This is the base of the middle vehicle in a three-piece toy train. Heights are from its underside, and decks align at 16 mm.

- Ahead: a 7.9 mm upright peg in a tongue that is 7.5 mm high, 30 mm wide and reaches 11 mm past the peg.
- Behind: a 10 mm eye in a tongue from 8.5 to 16 mm, with the same outline. This chassis carries its peg: 7.9 mm shaft, 8.1 mm seat up to 7.5 mm, 11.9 x 3 mm head below.
- Two 4 mm axles, centred 8 mm up as on both neighbours, 50.6 mm between heads. Each carries two 30 mm wheels (hubs 8.8 mm, outer faces up to 29.2 mm from the centre line) and two 0.8 mm washers, with 1.4 mm total play.
- Neighbours' wheels are centred 24 mm or more from the coupling pivots. Swing: 25 degrees.
- Two 7.9 x 60 mm dowels, 26 mm apart, stand 46 mm above the deck.
- 90 N pull along the train.
- 20,000 a year.

The axles settle the width: 50.6 less two hubs, two washers and the play is 30 mm. The body is 63 mm long, with a 24 mm tongue at each end, high in front and low behind. Both are 7.5 mm thick, so 1 mm stays free between overlapping tongues.

Eye and peg hole lie 13 mm from the shoulders, which leaves 2 mm to the neighbour's tongue tip. The 15 mm end radius keeps that clear in a curve. Axle holes of 4.2 mm, 41 mm apart, put the wheels 24 mm from the pivots, and they meet only at about 36 degrees.

I choose beech with its grain lengthwise. The 6 mm ahead of the 10 mm eye shears at 90 / (2 x 6 x 7.5) = 1 MPa.

The dowel sockets are 14 mm deep over a 2 mm floor, and only 1.4 mm from the axle holes, so the axles must run loose. The peg's 8 mm hole has a 12 x 3 mm counterbore for its head.

The piece is crosscut from strip, routed from both faces, jig-drilled and painted.

The part in CadQuery (millimetres):

```python
"""Middle chassis."""

import cadquery as cq

AXLE_HOLE_D = 4.2
CHASSIS_W, CHASSIS_H, CHASSIS_CORNER_R = 30, 16, 1.5
CARRIAGE_L, CARRIAGE_WHEELBASE = 63, 41
TONGUE_L, TONGUE_T, HITCH_REACH, EYE_D = 24, 7.5, 13, 10
EDGE_R = 1
DOWEL_D = 8
DOWEL_PITCH = 26
DOWEL_SOCKET = 14
PEG_HEAD_D = 12
PEG_HEAD_H = 3


def pair(pitch):
    """Two places on the centre line, a pitch apart."""
    return [(-pitch / 2, 0), (pitch / 2, 0)]


def chassis(length, wheelbase, eye, peg):
    """A chassis on z = 0, with a high front tongue for an eye and a low rear tongue for a peg."""
    base = (
        cq.Workplane("XY")
        .rect(length, CHASSIS_W)
        .extrude(CHASSIS_H)
        .edges("|Z")
        .fillet(CHASSIS_CORNER_R)
    )
    if eye:
        base = base.union(
            cq.Workplane("XY", origin=(-length / 2, 0, CHASSIS_H))
            .slot2D(2 * TONGUE_L, CHASSIS_W)
            .extrude(-TONGUE_T)
        )
    if peg:
        base = base.union(
            cq.Workplane("XY", origin=(length / 2, 0, 0))
            .slot2D(2 * TONGUE_L, CHASSIS_W)
            .extrude(TONGUE_T)
        )
    base = base.faces("<Z or >Z").edges().fillet(EDGE_R)
    if eye:
        top = cq.Workplane("XY", origin=(0, 0, CHASSIS_H))
        base = (
            base.copyWorkplane(top)
            .pushPoints([(-length / 2 - HITCH_REACH, 0)])
            .hole(EYE_D)
        )
    if peg:
        underside = cq.Workplane("XY").workplane(invert=True)
        base = (
            base.copyWorkplane(underside)
            .pushPoints([(length / 2 + HITCH_REACH, 0)])
            .cboreHole(DOWEL_D, PEG_HEAD_D, PEG_HEAD_H)
        )
    side = cq.Workplane("XZ", origin=(0, -CHASSIS_W / 2, CHASSIS_H / 2))
    return base.copyWorkplane(side).pushPoints(pair(wheelbase)).hole(AXLE_HOLE_D)


peg = True

result = (
    chassis(CARRIAGE_L, CARRIAGE_WHEELBASE, eye=True, peg=peg)
    .copyWorkplane(cq.Workplane("XY", origin=(0, 0, CHASSIS_H)))
    .pushPoints(pair(DOWEL_PITCH))
    .hole(DOWEL_D, DOWEL_SOCKET)
)
```
